Design the arm that carries one motor of a 165 mm training quadcopter. Four identical arms, 90 degrees apart, meet at the frame's centre between two plates. Distances run outward from that centre along the arm.

1. Motor axis at 82.5 mm. Four M2 screws enter from below on a 12 mm circle, at 45 degrees to the arm. The shaft clip needs a 5 mm hole.
2. Clamp screws from below: M2 at 14.14 mm, M3 at 24.18 mm. The M3 screw is 8 mm long and must end flush; the plates and nut take 4.5 mm of that.
3. A 12 mm strap passes midway between neighbouring arms, 11.5 mm from the centre.
4. Thrust is 7 N upward at the motor.
5. The arms must line each other up without a jig, yet one must slide out lengthwise.
6. Mass is at most 4.5 g. It must not conduct.
7. Students break arms, so a spare must be cheap. 2,000 a year, for outdoor use.

A cheap, insulating spare of under 4.5 g suggests phenolic laminate, drilled and routed from sheet. At about 2.5 cm³ the arm weighs 3.5 g. Aluminium would weigh 7 g and conduct.

The screw leaves 3.5 mm for the thickness. The strap allows a width of about 7.8 mm; I take 7. The M3 hole is the weakest place, so a boss of 4.5 mm radius surrounds it. Stress there is 7 x 58.3 / (5.9 x 3.5² / 6) = 34 MPa. Stiffness is the weak point: at 7 GPa the motor rises 7 x 58.3³ / (3 x 7,000 x 25) = 2.6 mm with the arm held rigidly at the M3 screw, and more as the clamp gives, which needs a flight-control test.

The root ends in a half-width tongue. It lies between one neighbour's shoulder and the other's tongue with 0.05 mm of play, and slides out lengthwise. The M3 hole is a close 3.1 mm. A 0.3 mm chamfer below leads the root in.

The pad is a diamond with its two side corners notched. It leaves 2 mm outside the motor screws and little idle sheet between them.

CAD program (OpenSCAD, mm):

```openscad
// Arm.

$fn = 96;
eps = 0.01;

WHEELBASE = 165;
MOTOR_R = WHEELBASE / 2;
MOTOR_PCD = 12;  // 4 x M2 on 12 mm, the base of motors 1506 to 2004
STACK_PITCH = 20;  // 20 x 20 M2 board pattern, shared with the inner arm screws
CLAMP_PITCH = 34.2;  // square of the outer arm screws
STACK_R = STACK_PITCH / sqrt(2);
CLAMP_R = CLAMP_PITCH / sqrt(2);
ARM_ANGLES = [45, 135, 225, 315];
M2_HOLE = 2.2;  // ISO 273 fine
LEAD_IN = 0.3;  // on the side that a screw enters from
ARM_T = 3.5;
ARM_W = 7;
SHAFT_HOLE = 5;  // clears the motor's shaft clip
PAD_POINT = 12.9;  // motor axis to the corners of the diamond that the pad is cut from
PAD_LOBE_X = 3.9;
PAD_TIP_R = 2.2;
PAD_LOBE_R = 2.4;
PAD_HOLLOW_R = 3;
PAD_FLARE_R = 12;
ROOT_BOSS_R = 4.5;  // round the outer screw
ROOT_HOLE = 3.1;  // close on the M3 outer screw, which locates the arm
ROOT_GAP = 0.05;  // each root ends in a tongue of half its width, keyed between one neighbour's shoulder and the other's tongue
ROOT_KEY_R = 2;  // the tongue's corner, and the shoulder's hollow that takes the next one
ROOT_TIP_R = 0.5;
BLEND_R = 3;

function polar(radius, angle) = radius * [cos(angle), sin(angle)];

MOTOR_HOLES = [for (a = ARM_ANGLES) [MOTOR_R, 0] + polar(MOTOR_PCD / 2, a)];

side = ARM_W / 2;
tongue = ROOT_GAP / 2;
heel = [side + ROOT_GAP, -side];
crook = [side + ROOT_GAP, tongue];
point = [tongue, tongue];
toe = [tongue, side];
lobe_y = PAD_POINT - PAD_LOBE_X;
flare = [MOTOR_R - PAD_POINT + side, side];
inner_lobe = [MOTOR_R - PAD_LOBE_X, lobe_y];
outer_lobe = [MOTOR_R + PAD_LOBE_X, lobe_y];
hollow = [MOTOR_R, lobe_y - PAD_LOBE_X];
tip = [MOTOR_R + PAD_POINT, 0];

// The outline is a counterclockwise chain of arcs [centre, radius, a0, a1], joined by lines.
// a0 and a1 are the directions of the outward normal; they fall along a hollow arc.
step = 360 / $fn;

// The arc that rounds a sharp corner at p
function corner(p, r, a0, a1) =
    [p - polar(sign(a1 - a0) * r / cos((a1 - a0) / 2), (a0 + a1) / 2), r, a0, a1];

function arc_points(arc, inset) =
    let (a0 = arc[2], sweep = arc[3] - arc[2], n = ceil(abs(sweep) / step))
    [for (i = [0 : n]) arc[0] + polar(sign(sweep) * arc[1] - inset, a0 + sweep * i / n)];

function mirrored(arcs) =
    [for (i = [len(arcs) - 1 : -1 : 0])
        let (a = arcs[i]) [[a[0][0], -a[0][1]], a[1], -a[3], -a[2]]];

// Where the boss runs into its blends
blend_y = side + BLEND_R;
blend_a = asin(blend_y / (ROOT_BOSS_R + BLEND_R));
blend_x = (ROOT_BOSS_R + BLEND_R) * cos(blend_a);

flank = [
    corner(outer_lobe, PAD_LOBE_R, 45, 135),
    corner(hollow, PAD_HOLLOW_R, 135, 45),
    corner(inner_lobe, PAD_LOBE_R, 45, 135),
    corner(flare, PAD_FLARE_R, 135, 90),
    [[CLAMP_R + blend_x, blend_y], BLEND_R, 90, blend_a],
    [[CLAMP_R, 0], ROOT_BOSS_R, blend_a + step, 180 - blend_a - step],  // the blends hold its end points
    [[CLAMP_R - blend_x, blend_y], BLEND_R, 180 - blend_a, 90]
];

outline = concat(
    [corner(tip, PAD_TIP_R, -45, 45)],
    flank,
    [
        corner(toe, ROOT_KEY_R, 90, 180),
        corner(point, ROOT_TIP_R, 180, 270),
        corner(crook, ROOT_KEY_R, 270, 180),
        corner(heel, ROOT_TIP_R, 180, 270)
    ],
    mirrored(flank)
);

function ring(z, inset) =
    [for (arc = outline) for (p = arc_points(arc, inset)) [p[0], p[1], z]];

module blank() {
    bottom = ring(0, LEAD_IN);  // leads the root down between its neighbours
    n = len(bottom);
    polyhedron(
        points = concat(bottom, ring(LEAD_IN, 0), ring(ARM_T, 0)),
        faces = concat(
            [[for (i = [0 : n - 1]) i]],
            [[for (i = [n - 1 : -1 : 0]) 2 * n + i]],
            [for (k = [0, n]) for (i = [0 : n - 1]) [k + i, k + n + i, k + n + (i + 1) % n]],
            [for (k = [0, n]) for (i = [0 : n - 1]) [k + i, k + n + (i + 1) % n, k + (i + 1) % n]]
        )
    );
}

// A through hole, countersunk from below
module screw_hole(d) {
    rotate_extrude()
        polygon([
            [0, -eps],
            [d / 2 + LEAD_IN + eps, -eps],
            [d / 2, LEAD_IN],
            [d / 2, ARM_T + eps],
            [0, ARM_T + eps]
        ]);
}

module arm() {
    difference() {
        blank();
        translate([MOTOR_R, 0, 0]) screw_hole(SHAFT_HOLE);
        translate([CLAMP_R, 0, 0]) screw_hole(ROOT_HOLE);
        for (p = concat([[STACK_R, 0]], MOTOR_HOLES))
            translate([p[0], p[1], 0]) screw_hole(M2_HOLE);
    }
}

arm();
```
